The wheeled base of an exhibition robot is closed by a smooth, glossy black skirt in two halves. This half covers the left side and the tail. Heights are from the ground.

- It lies on two hoops. Their outer face runs: 22 mm flat, 60° at 384 mm radius, 44 mm flat, 120° at 224 mm radius, 22 mm flat. The other half begins there at both ends.
- M4 threads at heights 142 and 357 mm, 15 mm to either side of the middle of each full 44 mm flat. The end flats are halves of such flats.
- The deck's underside is at 370 mm. The lower edge lines up with the other half at 70 mm.
- Behind the tail, 50° into the 224 mm arc, are a 40 mm stop button at 268 mm and two 20 mm fittings at 214 mm, 16 mm to either side. Hands must reach them.
- Splashes and knocks from shoes.
- Quantity: five a year.

A band 300 mm high and about 960 mm long, curved one way only, can be made from flat sheet, so it needs no mould. I choose 2 mm black ABS, which is glossy and black right through, does not corrode and gives under a knock.

The outline, eight 4.5 mm screw holes and the window are cut flat, and the sheet is then curved to the two radii. At 224 mm radius the outer skin stretches by 1 in 225, or 0.4 %, which ABS takes easily. The flats let the screw heads sit square.

Each end stops 0.3 mm short of the seam line, so the two halves meet with a 0.6 mm gap and do not push each other off the hoops.

The window is 76 by 104 mm, centred at 246 mm. That leaves 10 mm above the button, 10 mm below the fittings and 12 mm beside them. Its corners have a 12 mm radius, so that no crack starts there.

CAD program (CadQuery, mm):

```python
"""Left skirt. The origin lies on the outer face, at the end next to the 384 radius and 220 above the ground; x runs along the first flat, y down and z inward."""

import cadquery as cq

CLEAR = {2.5: 2.9, 3: 3.4, 4: 4.5, 5: 5.5, 6: 6.6}
NOSE_R, SIDE_R, OVAL_FLAT, FLAT_ANGLE = 224, 384, 44, 60
SKIRT_T, SKIRT_Z, SEAM = 2, 70, 0.3
DECK_Z = 370
SKIRT_H = DECK_Z - SKIRT_Z
SKIRT_SCREW_PITCH, HOOP_ZS = 30, (142, 357)
SERVICE_ANGLE = 170
SERVICE_WINDOW = (76, 104)
SERVICE_WINDOW_R = 12
SERVICE_Z = 246


def bent(angle, radius, t):
    """From the start of a bend to its end, on the sheet's underside."""
    return cq.Location((0, 0, radius + t)) * cq.Location((0, 0, 0), (0, 1, 0), -angle) * cq.Location((0, 0, -radius - t))


def flats(path, t):
    """Where each flat of a strip begins. A path is flat lengths with (angle, inner radius) between them."""
    spots = [cq.Location((0, 0, 0))]
    for length, (angle, radius) in zip(path[::2], path[1::2]):
        spots.append(spots[-1] * cq.Location((length, 0, 0)) * bent(angle, radius, t))
    return spots


def profile_point(spot, height):
    x, _, z = (spot * cq.Location((0, 0, height))).toTuple()[0]
    return x, z


def strip(path, t, width):
    starts = flats(path, t)
    ends = [spot * cq.Location((length, 0, 0)) for spot, length in zip(starts, path[::2])]

    # outer side
    profile = cq.Workplane("XZ").lineTo(*profile_point(ends[0], 0))
    for start, end in zip(starts[1:], ends[1:]):
        profile = profile.tangentArcPoint(profile_point(start, 0), relative=False).lineTo(*profile_point(end, 0))

    # and back along the inner side
    profile = profile.lineTo(*profile_point(ends[-1], t)).lineTo(*profile_point(starts[-1], t))
    for start, end in zip(starts[-2::-1], ends[-2::-1]):
        profile = profile.tangentArcPoint(profile_point(end, t), relative=False).lineTo(*profile_point(start, t))

    return profile.close().extrude(width / 2, both=True)


def half_oval(out):
    return [OVAL_FLAT / 2 - SEAM, (180 - 2 * FLAT_ANGLE, SIDE_R + out), OVAL_FLAT, (2 * FLAT_ANGLE, NOSE_R + out), OVAL_FLAT / 2 - SEAM]


SKIRT_PATH = half_oval(0)
SERVICE_WINDOW_ANGLE = SERVICE_ANGLE + FLAT_ANGLE - 180  # from the start of the tail's arc
SERVICE_WINDOW_SPOT = (
    flats(SKIRT_PATH, SKIRT_T)[1]
    * cq.Location((OVAL_FLAT, 0, 0))
    * bent(SERVICE_WINDOW_ANGLE, NOSE_R, SKIRT_T)
    * cq.Location((0, SKIRT_Z + SKIRT_H / 2 - SERVICE_Z, 0))
)


def half_band(path, t, height, rows):
    """Half of the oval, with the screw holes of its three flats."""
    band = strip(path, t, height)
    half = SKIRT_SCREW_PITCH / 2
    for spot, along in zip(flats(path, t), ([half - SEAM], [OVAL_FLAT / 2 - half, OVAL_FLAT / 2 + half], [OVAL_FLAT / 2 - half])):
        holes = (
            cq.Workplane(cq.Plane(spot))
            .pushPoints([(x, y) for x in along for y in rows])
            .circle(CLEAR[4] / 2)
            .extrude(t)
        )
        band = band.cut(holes)
    return band


def make_right_skirt():
    return half_band(SKIRT_PATH, SKIRT_T, SKIRT_H, [SKIRT_Z + SKIRT_H / 2 - z for z in HOOP_ZS])


def make_left_skirt():
    # window to the stop button
    window = (
        cq.Workplane(cq.Plane(SERVICE_WINDOW_SPOT))
        .placeSketch(cq.Sketch().rect(*SERVICE_WINDOW).vertices().fillet(SERVICE_WINDOW_R))
        .extrude(10, both=True)
    )
    return make_right_skirt().cut(window)


result = make_left_skirt()
```
